Each side of a walking toy stands on one leg plate, 200,000 a year, which stays level while three cranks carry it round a circle of 14.5 mm radius. Measured from the middle of its walking edge (y along, z up, in mm), its 2 mm steel pins lie at (-28, 17.2), (28, 17.2) and (0, 45.2), and on each pin it runs in a 3.5 mm space between a crank and a 5 mm cap. It walks on indoor desks, may carry 41 N when a child leans on the toy, must hold the toy steady with the centre of mass up to 17 mm from the plate's middle, may be 110 mm long, and should look triangular.

Three pins in a triangle and a flat edge to stand on suggest a triangular plate. It is laser cut from 2.5 mm plywood, which leaves 1 mm of end play between crank and cap, so a slightly warped board still runs free.

The sides slope at 60° from a 96 mm base and are cut off at 51.5 mm, which keeps 5 mm of wood above the top pin. The lower corners are rounded to 4 mm so that they do not catch on the desk. That leaves 82 mm of flat edge, 41 mm each way from the middle, well beyond the 17 mm that the centre of mass can reach.

The pins run directly in 2.3 mm holes. Their 0.3 mm of play lets three cranks share one rigid plate without locking when the hole positions are slightly off.

CAD program (build123d, mm):

```python
"""Leg, drawn lying flat from the middle of its walking edge: x here is the brief's y, y here is its z, and the thickness runs along z."""

from math import radians, tan
from build123d import *

PLY = 2.5  # basswood model ply
SIDE_BASE, SIDE_HEIGHT, SIDE_ANGLE, SIDE_CORNER = 96, 51.5, 60, 4  # outline of the leg
FLOOR_TOP = 6
NIB = (0.6, 0.4)
LEG_NIBS = (27, 39)
AXLE_HOLE = 2.3
AXLE_SPAN, TOP_RISE = 56, 28
BOX_HEIGHT = 22.4
AXLE_Z = FLOOR_TOP + BOX_HEIGHT / 2
AXLES = [(-AXLE_SPAN / 2, AXLE_Z), (AXLE_SPAN / 2, AXLE_Z), (0, AXLE_Z + TOP_RISE)]  # front, rear, top
FROM_Y = (Align.CENTER, Align.MIN)


def side_outline(nibs):
    """The leg's cut-off triangle, with the three pivot holes and the two stubs left by the bridges that held it in the sheet."""
    with BuildSketch() as outline:
        Trapezoid(SIDE_BASE, SIDE_HEIGHT, SIDE_ANGLE, align=FROM_Y)
        fillet(outline.vertices().group_by(Axis.Y)[0], SIDE_CORNER)
        with Locations(*[Location((way * (SIDE_BASE / 2 - z / tan(radians(SIDE_ANGLE))), z), -way * SIDE_ANGLE) for way, z in zip((-1, 1), nibs)]):
            Rectangle(*NIB)
        with Locations(*AXLES):
            Circle(AXLE_HOLE / 2, mode=Mode.SUBTRACT)
    return outline.sketch


outline = side_outline(LEG_NIBS)
with BuildPart() as leg:
    extrude(outline, amount=PLY)

result = leg.part
```
